- Swings a derailleur cage outward by 28° and meets both end stops.
- Datum: upper pin axis; x rearward, z down to the cage.
- Upper pin: 3.95 mm, between body walls at x −9.5 and 10.5. The body's roof is 5.5 mm above the axis at the front and 8.5 mm at the rear.
- Lower pin: 3.95 mm, through x 7, 22.3 mm below, rising 7° to the rear. The cage's ears face each other 13.6 mm either side of that point.
- Bushes: four stock pieces, 5.5 mm outside, with 0.75 mm flanges.
- Spring on the lower pin: 18.1 mm long with its sleeves. Its front leg, 35° off upright, turns the link with up to 1,080 N mm.
- Stop screws: flat 3 mm tips at x 8.2. Low: leaning 14°, top outboard; its axis passes 5 mm inboard of the pin's and its tip is 5.8 mm up along that lean, which puts the tip 3.4 mm inboard and 6.8 mm up from the datum. High: 7.6 mm outboard, tip 6 mm up, met at 28°. Up to 950 N.
- Outdoors; 60,000 a year.

The high stop sets the material: 950 N on a small contact needs a hard alloy, so I choose 7075-T6, forged and anodised. Both pin axes lie in one plane although they are skewed. The dies part on that plane, and the bores are reamed in a jig.

The upper eyes are 4 mm wide and the lower ones 3.6 mm. They start from a 4.7 mm radius, which leaves about 2 mm round the bushes. Milling the stops thins this to 1.2 mm at one place on the rear upper eye. The upper eyes have 0.06 mm of end play a side and the lower ones 0.05 mm, so this link can locate the cage.

The rear upper eye is milled into a rocker with two crowns, of 3.5 mm radius for the low screw and 10 mm for the high one. A crown rolls under a flat tip and nearly keeps its lever as the setting changes. The larger radius takes the larger load.

Two legs run down either side of an 18.4 mm gap for the spring. A web joins them, and a notch in it gives the spring's leg a sloping floor.

CAD program (FreeCAD, mm):

```python
"""Inner link. The origin is on the upper pin axis; unlike the brief's, z points up here, away from the cage. y points outboard."""

import math

import FreeCAD as App
import Part
from FreeCAD import Vector

LINK_X, LINK, SKEW = 7, 22.3, 7  # middle of the links' lower bores, their drop, and the skew that yaws the cage
GUIDE_SWING = 28.3
BUSH_D = 5.5
FLANGE = 0.75
END_PLAY = 0.06
THRUST = FLANGE + END_PLAY
DRAFT, STOCK, EDGE = 3, 1, 0.8  # of the forgings
WINDOW = (-9.5, 10.5)
LIMIT_LEAN = (14, 0)
LIMIT_ACROSS = (-5, 7.6)
LIMIT_TIP = (5.8, 6)
EYE_R, EYE_W, EYE_REACH, SPRING_GAP, WEB_FOOT = 4.7, 4, 5, 18.4, 7.2
LEG_IN, LEG_OUT, WEB_IN, WEB_OUT = 2.5, 4, 1, 3.7  # depths each side of the pins
FRONT_LEG = [(-8.65, -2), (-8.65, -6, 8), (-6.6, -19, 8), (-6.2, -21.5), (-2.5, -21.5), (-2.9, -18.5, 8), (-4.75, -6, 8), (-4.75, -2)]
REAR_LEG = [(5.75, -2), (5.75, -8.4, 1.5), (15.3, -14, 1), (15.95, -19), (19.35, -18.6), (18.4, -10.8, 4), (9.65, -6, 2), (9.65, -2)]
WEB = [(-5.5, -11.3), (-4.5, -17.3), (17, -14.7), (7.5, -8.2), (1.5, -11, 5)]
NOTCH = [(-9, 5.6), (-4.7, 5.6), (-4.7, 15), (-9, 15)]  # for the spring's leg, from the middle of the lower bore
ROCKER_FORGED = [(-EYE_R, 0), (1.5, -4.4), (10.8, -2.2, 1), (10.8, 2.2, 1), (0, 8), (-EYE_R, 7.7, 0.5)]  # (y, z): the rear eye
CROWNS, VALLEY_R = ((3.5, -14, 42), (10, -17, 12)), 2.3  # its low and high stop: radius and slopes of the flanks
STEEL = 1.2
EAR_X = 14.8
EAR_PLAY = 0.05
WIRE = 1.8
COIL_R = 4.7
LEG_ANGLE = (35, 3.6)
LOWER = App.Placement(Vector(LINK_X, 0, -LINK), App.Rotation(Vector(0, 1, 0), -SKEW))  # a link's lower bore, from its upper one
UPPER_FACES, LOWER_FACE = (WINDOW[0] + THRUST, WINDOW[1] - THRUST), EAR_X - STEEL - FLANGE - EAR_PLAY
FAR = 120
XZ = App.Rotation(Vector(1, 0, 0), 90)  # turns (u, v) to (x, z)
YZ = App.Rotation(Vector(1, 1, 1), 120)  # turns (u, v) to (y, z)


def turns(corners, inset=0, height=0):
    """The start, centre and end of the turn at each corner of a counterclockwise outline, moved inwards by inset."""
    up = Vector(0, 0, 1)
    points = [Vector(c[0], c[1], height) for c in corners]
    path = []
    for corner, last, point, following in zip(corners, [points[-1], *points], points, [*points[1:], points[0]]):
        a = up.cross(point - last).normalize()
        b = up.cross(following - point).normalize()
        r = math.copysign(corner[2], a.cross(b).z) - inset if len(corner) > 2 else 0
        centre = point + (a + b) * ((r + inset) / (1 + a.dot(b)))
        path.append((centre - a * r, centre, centre - b * r))
    return path


def profile(corners, inset=0, height=0):
    """A flat outline through corners (u, v) or (u, v, radius)."""
    path = turns(corners, inset, height)
    edges = []
    for (_, _, last), (start, centre, end) in zip([path[-1], *path], path):
        edges.append(Part.makeLine(last, start))
        if start != end:
            middle = centre + ((start + end) * 0.5 - centre).normalize() * (start - centre).Length
            edges.append(Part.Arc(start, middle, end).toShape())
    return Part.Face(Part.Wire(edges))


def room(x=(-FAR, FAR), y=(-FAR, FAR), z=(-FAR, FAR)):
    """The box between these limits."""
    return Part.makeBox(x[1] - x[0], y[1] - y[0], z[1] - z[0], Vector(x[0], y[0], z[0]))


def at_lower(part):
    """The part, moved from the upper bore to the lower one."""
    moved = part.copy()
    moved.Placement = LOWER * part.Placement
    return moved


def along_x(section, x0):
    """The section (y, z) drawn out along x, from x0 to FAR."""
    bar = section.extrude(Vector(0, 0, FAR - x0))
    bar.Placement = App.Placement(Vector(x0, 0, 0), YZ)
    return bar


def drafted_half(corners, depth, edge=0, outboard=False):
    """The outline drawn out from y = 0 towards -y, or +y if outboard, with draft, the far edges rounded."""
    inset = depth * math.tan(math.radians(DRAFT))
    near, far = turns(corners), turns(corners, inset, depth)
    faces = [profile(corners, inset, depth), profile(corners)]
    for i, (start, centre, end) in enumerate(near):
        last, far_last, far_start = near[i - 1][2], far[i - 1][2], far[i][0]
        faces.append(Part.Face(Part.makePolygon([last, start, far_start, far_last, last])))
        if start != end:
            a, b = start - centre, end - centre
            faces.append(Part.makeLine(start, far_start).revolve(centre, a.cross(b), math.degrees(a.getAngle(b))))
    shell = Part.Shell(faces)
    if shell.Volume < 0:  # its faces point inwards
        shell.reverse()
    half = Part.Solid(shell)
    if edge:
        half = half.makeFillet(edge, [e for e in half.Edges if e.BoundBox.ZMin > depth / 2])
    if outboard:
        half = half.mirror(Vector(0, 0, 0), Vector(0, 0, 1))
    half.Placement = App.Placement(Vector(0, 0, 0), XZ)
    return half


def drafted(corners, depth_in, depth_out, edge):
    """The outline drawn out to each side of y = 0."""
    return drafted_half(corners, depth_in, edge).fuse(drafted_half(corners, depth_out, edge, outboard=True))


def forged_boss(bar, x0, x1, stock=STOCK):
    """A boss along x, with stock on its ends, which lean in from the parting y = 0."""
    x0, x1, depth = x0 - stock, x1 + stock, 25
    lean = depth * math.tan(math.radians(DRAFT))
    corners = [(x0, 0), (x0 + lean, -depth), (x1 - lean, -depth), (x1, 0), (x1 - lean, depth), (x0 + lean, depth), (x0, 0)]
    ends = Part.Face(Part.makePolygon([Vector(x, y, -40) for x, y in corners])).extrude(Vector(0, 0, 80))
    return bar.common(ends)


def spring_notch():
    """The notch in the inner link's web, on whose floor the spring's leg lies."""
    notch = drafted_half(NOTCH, 8, outboard=True).translated(Vector(0, -LEG_IN, 0))
    floor = room(y=(COIL_R + WIRE / 2, FAR)).rotated(Vector(0, 0, 0), Vector(1, 0, 0), LEG_ANGLE[0])
    return at_lower(notch.cut(floor))


def inner_link_forging():
    eye = along_x(Part.Face(Part.Wire(Part.makeCircle(EYE_R))), -FAR)
    rocker = along_x(profile(ROCKER_FORGED), -FAR).fuse(eye).removeSplitter()
    link = drafted(WEB, WEB_IN, WEB_OUT, EDGE).cut(spring_notch())
    for leg in (FRONT_LEG, REAR_LEG):
        link = link.fuse(drafted(leg, LEG_IN, LEG_OUT, 0.5))
    for boss in (
        forged_boss(eye, UPPER_FACES[0], UPPER_FACES[0] + EYE_W),
        forged_boss(rocker, UPPER_FACES[1] - EYE_W, UPPER_FACES[1]),
        at_lower(forged_boss(eye, -LOWER_FACE, -SPRING_GAP / 2)),
        at_lower(forged_boss(eye, SPRING_GAP / 2, LOWER_FACE)),
    ):
        link = link.fuse(boss)
    return link.removeSplitter()


def axes(angle):
    """The directions along and across a line at this angle."""
    a = math.radians(angle)
    return Vector(math.cos(a), math.sin(a), 0), Vector(-math.sin(a), math.cos(a), 0)


def flank(turn, across, height, r, slope):
    """A point and the direction of a flank that touches a crown of radius r."""
    u, v = axes(turn)
    along, normal = axes(turn - slope)
    return u * across + v * height + normal * r, along


def crossing(a, b):
    """The point where two flanks meet."""
    (p, d), (q, e) = a, b
    return p + d * ((q - p).cross(e).z / d.cross(e).z)


FLANKS = [flank(-lean - swing, across, top - r, r, slope)
          for swing, lean, across, top, (r, *slopes) in zip((0, GUIDE_SWING), LIMIT_LEAN, LIMIT_ACROSS, LIMIT_TIP, CROWNS) for slope in slopes]
CORNERS = [FLANKS[0][0] - FLANKS[0][1] * 5, *map(crossing, FLANKS, FLANKS[1:]), FLANKS[3][0] + FLANKS[3][1] * 5]
ROCKER = [(p.x, p.y, *r) for p, r in zip(CORNERS, ((), CROWNS[0][:1], (VALLEY_R,), CROWNS[1][:1], ()))]  # (y, z)

front, rear = UPPER_FACES
link = inner_link_forging()
for x in ((-FAR, front), (front + EYE_W, rear - EYE_W), (rear, FAR)):
    link = link.cut(room(x=x, z=(-EYE_REACH, FAR)))
link = link.cut(along_x(profile([*ROCKER, (20, 0), (20, 20), (-20, 20)]), 0))
for x, top in (((-FAR, -LOWER_FACE), EYE_REACH), ((-SPRING_GAP / 2, SPRING_GAP / 2), WEB_FOOT), ((LOWER_FACE, FAR), EYE_REACH)):
    link = link.cut(at_lower(room(x=x, z=(-FAR, top))))
bore = Part.makeCylinder(BUSH_D / 2, 2 * FAR, Vector(-FAR, 0, 0), Vector(1, 0, 0))
link = link.cut(bore).cut(at_lower(bore))

result = link.removeSplitter()
Part.show(result)
```
